- Holds the forward-looking depth camera of a greenhouse robot behind a slot in its front panel.
- Camera: 90 x 25 x 25 mm, 72 g, with two M3 holes 45 mm apart in its back, 6 mm deep.
- Datum: the camera's back plane and the top of the steel shelf below. The camera's centre must be 14 mm above the shelf, in line with the slot.
- The shelf has two M4 threads 50 mm apart, 14 mm behind the datum plane.
- A computer stands on the shelf 22.5 mm behind that plane.
- Load: the camera's weight and the jolts of driving. Humid air.
- 20 a year.

With 22.5 mm between camera and computer, a simple angle fits: an upright against the camera's back and a foot that runs 22 mm rearward over the shelf, 0.5 mm short of the computer.

It is 2 mm 5052, laser cut and bent once with a 2 mm inside radius. That alloy bends without cracking and needs no paint in damp air. All four holes are cut in the flat: two of 3.4 mm in the upright, 45 mm apart and 14 mm up, and two of 4.5 mm in the foot. The M4 heads sit about 6 mm clear of the bend, so they lie flat.

The part is 70 mm wide, which takes both hole pairs with at least 8 mm from hole centre to edge. The upright stands 28 mm high. A camera of 72 g hardly loads such an angle, so sheet thickness isn't a question of strength.

The part in CadQuery (millimetres):

```python
"""Camera bracket. The camera lies against y = 0; the foot points to +y."""

import cadquery as cq

SHEET = 2
BEND_R = 2
CAMERA_Z = 317
TUBE = 40
FRAME_LOW = 255
BED_Z = FRAME_LOW + TUBE  # top of the frame tubes that carry the shelf
AXLE_PLATE_T = 8
SHELF_Z = BED_Z + AXLE_PLATE_T
CAMERA_SCREWS = 45
BRACKET, BRACKET_SCREWS = (70, 20, 28), [(-25, 14), (25, 14)]
CLEAR = {2.5: 2.9, 3: 3.4, 4: 4.5, 5: 5.5, 6: 6.6, 8: 9, 12: 12.5}

wide, foot, high = BRACKET
bend = BEND_R + SHEET  # outer radius of the bend

bracket = (
    cq.Workplane("YZ")
    .moveTo(0, high)
    .lineTo(0, bend)
    .tangentArcPoint((bend, 0), relative=False)
    .lineTo(SHEET + foot, 0)
    .lineTo(SHEET + foot, SHEET)
    .lineTo(bend, SHEET)
    .tangentArcPoint((SHEET, bend), relative=False)
    .lineTo(SHEET, high)
    .close()
    .extrude(wide / 2, both=True)
)

foot_holes = cq.Workplane("XY").pushPoints(BRACKET_SCREWS).circle(CLEAR[4] / 2).extrude(SHEET)
camera_holes = (
    cq.Workplane("XZ")
    .pushPoints([(x, CAMERA_Z - SHELF_Z) for x in (-CAMERA_SCREWS / 2, CAMERA_SCREWS / 2)])
    .circle(CLEAR[3] / 2)
    .extrude(-SHEET)
)

result = bracket.cut(foot_holes).cut(camera_holes)
```
